The left side of a robot's upper arm is open at the elbow, where a cable loop enters the joint. We need a removable cover over it.

Datum: shoulder axis; x right, y forward, z up; the elbow axis is at z 440. The casting's seat is the plane x −84, from z 270 up to a round end of radius 66 about the elbow axis. At z 270 the arm's skin stands about 92 out, and the cover should run on from it. A seal 1.3 thick when squeezed lies on the seat. M4 threads are at (y, z) (±58, 455), (±55, 363) and (0, 278). The cables reach out to x −118 near z 420.

Expect water jets and knocks from parts in a bin, and regular removal for service. 1,000 a year.

A domed shell that is taken off often, at 1,000 a year, suits injection moulding. I use flame-retardant ABS with a 2.5 mm wall.

The rim stands at x −85.3, leaving the seal its 1.3. From there the shell bulges to x −133 at the elbow, so the cables keep more than 5 mm inside. It is about 235 high and 132 wide, and at the lower end only a few millimetres deep, where it meets the arm's skin.

Everything draws straight off to the left. The four side screws sit in scoops that open outward, and the lowest one in a round well, all with 1.5° of draft, so the mould needs no slides. The scoops are 8.5 wide for a 7 mm head.

Each screw boss has a hole for a 6 mm steel limiter, tightest at the rim. The screw then clamps steel to casting, and neither the ABS nor the seal carries its load.

CAD program (CadQuery, mm):

```python
"""Left arm cover."""

import math
import cadquery as cq

ARM_LENGTH = 440
DRAFT = 1.5
COVER_WALL, SEAM = 2.5, 0.5
FOAM_GAP = 1.3
LIMITER = 6
LIMITER_BITE, LIMITER_DRAFT = 0.08, 0.6
HEAD = 7
ARM_ROWS = ((30, -68, 68, -74, 0, 74, 7, 7, 4), (55, -68, 68, -66, 0, 66, 6, 6, 3.6), (90, -68, 68, -59, 0, 59, 5, 5, 3.3), (150, -69, 68, -56, 0, 56, 5, 5, 3.2),
            (200, -75, 75, -56, 0, 56, 5.5, 5.5, 3.1), (250, -87, 86, -58, 0, 58, 6, 7, 3), (305, -100, 98, -61, 0, 61, 7, 9, 2.7),
            (360, -114, 109, -64, 0, 64, 8, 12, 2.4), (410, -127, 116, -66, 0, 66, 10, 14, 2.1), (ARM_LENGTH, -133, 119, -66, 0, 66, 12, 15, 2))
ARM_SCREWS = (((58, 455), 96, 15), ((-58, 455), 96, 165), ((55, 363), 90, 0), ((-55, 363), 90, 180))
SCREWS = (*ARM_SCREWS, ((0, 278), 88, None))
COVER_START = 270
RIM = -84 - FOAM_GAP


def on(place, level, angle=0):
    """A location whose z looks to -X, and whose x lies at that angle among the two other coordinates."""
    a = math.radians(angle)
    return cq.Location(cq.Plane((level, *place), (0, math.cos(a), math.sin(a)), (-1, 0, 0)))


def cone(place, d, level, length, angle):
    """From d at that level toward the side, widening by the angle."""
    return cq.Solid.makeCone(d / 2, d / 2 + length * math.tan(math.radians(angle)), length).moved(on(place, level, 50))


def outline(box, level, r=0):
    u0, v0, u1, v1 = box
    wire = cq.Wire.makePolygon([cq.Vector(u, v, level) for u, v in ((u0, v0), (u1, v0), (u1, v1), (u0, v1))], close=True)
    return wire.fillet2D(r, wire.Vertices()) if r else wire


def wedge(box, height, r=0, draft=DRAFT):
    """A block with draft, which narrows upward."""
    less = height * math.tan(math.radians(draft))
    small = (box[0] + less, box[1] + less, box[2] - less, box[3] - less)
    return cq.Solid.makeLoft([outline(box, 0, r), outline(small, height, r and max(r - less, 0.5))], True)


def quarter(p, q, count=9):
    """Points on u^p + v^q = 1 from (1, 0) to (0, 1), closer together where it turns."""
    rays = [(abs(math.cos(k * math.pi / 360)), math.sin(k * math.pi / 360)) for k in range(181)]
    fine = []
    for c, s in rays:
        r = 1 / max(c, s)
        for _ in range(8):
            r -= ((r * c) ** p + (r * s) ** q - 1) * r / (p * (r * c) ** p + q * (r * s) ** q)
        fine.append((r * c, r * s))
    turn = [math.atan2(q * v ** (q - 1), p * u ** (p - 1)) for u, v in fine]
    run = [0]
    for k in range(180):
        run.append(run[-1] + math.dist(fine[k], fine[k + 1]) + 0.3 * abs(turn[k + 1] - turn[k]))
    points = []
    for k in range(1, count):
        s = run[-1] * k / count
        i = sum(r <= s for r in run) - 1
        t = (s - run[i]) / (run[i + 1] - run[i])
        points.append(tuple(a + (b - a) * t for a, b in zip(fine[i], fine[i + 1])))
    return [(1, 0), *points, (0, 1)]


def section(row):
    """A row's closed outline."""
    s, x0, x1, low, mid, high, left, right, across = row
    points = []
    for x, p, v, back in ((x1, right, high, True), (x1, right, low, False), (x0, left, low, True), (x0, left, high, False)):
        arc = quarter(p, across)
        for a, b in (arc[::-1] if back else arc)[:-1]:
            points.append(cq.Vector(x * a, mid + (v - mid) * b, s))
    return cq.Wire.assembleEdges([cq.Edge.makeSpline(points, periodic=True, parameters=list(range(len(points) + 1)))])


def even(rows):
    """Rows at even steps, on curves that pass through the given ones without overshoot."""
    steps = [math.hypot(b[0] - a[0], max(abs(v - u) for u, v in zip(a[1:6], b[1:6]))) for a, b in zip(rows, rows[1:])]
    rates = [[(v - u) / h for u, v in zip(a, b)] for a, b, h in zip(rows, rows[1:], steps)]
    slopes = [rates[0], *([2 * p * q / (p + q) if p * q > 0 else 0 for p, q in zip(a, b)] for a, b in zip(rates, rates[1:])), rates[-1]]
    out, count = [], min(3 * len(rows), 36)
    for i in range(count):
        s, k = i * sum(steps) / (count - 1), 0
        while k < len(steps) - 1 and s > steps[k]:
            s, k = s - steps[k], k + 1
        t, h = s / steps[k], steps[k]
        out.append([(1 + 2 * t) * (1 - t) ** 2 * a + t * (1 - t) ** 2 * h * p + t * t * (3 - 2 * t) * b + t * t * (t - 1) * h * q for a, b, p, q in zip(rows[k], rows[k + 1], slopes[k], slopes[k + 1])])
    return out


def inset(rows, wall):
    """The rows of the room that lies a wall inside."""
    out = []
    for k, row in enumerate(rows):
        a, b = rows[max(k - 1, 0)], rows[min(k + 1, len(rows) - 1)]
        slope = {i: way * (b[i] - a[i]) / (b[0] - a[0]) for i, way in ((1, -1), (2, 1), (3, -1), (5, 1))}
        steep = max(slope.values(), key=abs)
        shift = wall * steep / math.hypot(1, steep) if abs(steep) > 0.5 else 0
        new = [row[0] + shift, *row[1:]]
        for i, way in ((1, -1), (2, 1), (3, -1), (5, 1)):
            new[i] -= way * (wall * math.hypot(1, slope[i]) - shift * slope[i])
        out.append(new)
    return out


def body(wall=0.0):
    """The arm's outer body or, with a wall, the room in it. Its barrel end is round about x through the last row."""
    rows = inset(ARM_ROWS, wall)
    s, x0, x1, low, mid, high, left, right, across = rows[-1]
    for angle in (15, 30, 42, 54, 64, 73, 80, 86):
        c, rise = math.cos(math.radians(angle)), math.sin(math.radians(angle))
        rows.append([s + (high - mid) * rise, x0 * c ** (2 / left), x1 * c ** (2 / right), mid + (low - mid) * c, mid, mid + (high - mid) * c, left, right, across])
    return cq.Workplane(obj=cq.Solid.makeLoft([section(row) for row in even(rows)]))


def cover_block(less, level):
    """What the cover spans, from that level toward its side."""
    low, high = min(r[3] for r in ARM_ROWS) - 20, max(r[5] for r in ARM_ROWS) + 20
    return wedge((COVER_START + less, low, ARM_LENGTH + 100, high), 60).moved(on((0, 0), level, 90))


def cover_outside():
    """The cover as a solid, with the scoops for its screws."""
    well = HEAD + 1.5
    part = body().intersect(cq.Workplane(obj=cover_block(SEAM, RIM)))
    scoop = wedge((-well / 2, -well / 2, 20, well / 2), 50, well / 2 - 0.5, -DRAFT)
    for place, head, angle in SCREWS:
        tool = cone(place, well, -head, 50, DRAFT) if angle is None else scoop.moved(on(place, -head, angle))
        part = part.cut(cq.Workplane(obj=tool))
    return part


def cover_inside(past=1):
    """The room in the cover, round its screw bosses; it runs so far past the rim."""
    boss = HEAD + 4.5
    start = RIM + past
    part = body(COVER_WALL).intersect(cq.Workplane(obj=cover_block(SEAM + COVER_WALL, start)))
    lug = wedge((-boss / 2, -boss / 2, 20, boss / 2), 60, boss / 2 - 0.5, -DRAFT)
    for place, _, angle in SCREWS:
        part = part.cut(cq.Workplane(obj=lug.moved(on(place, start + 1, 270 if angle is None else angle))))
    return part


result = cover_outside().cut(cover_inside())

# The seats of the compression limiters, whose knurl bites at the narrow end.
for place, head, _ in SCREWS:
    result = result.cut(cq.Workplane(obj=cone(place, LIMITER - LIMITER_BITE, RIM, head - abs(RIM), LIMITER_DRAFT)))
```
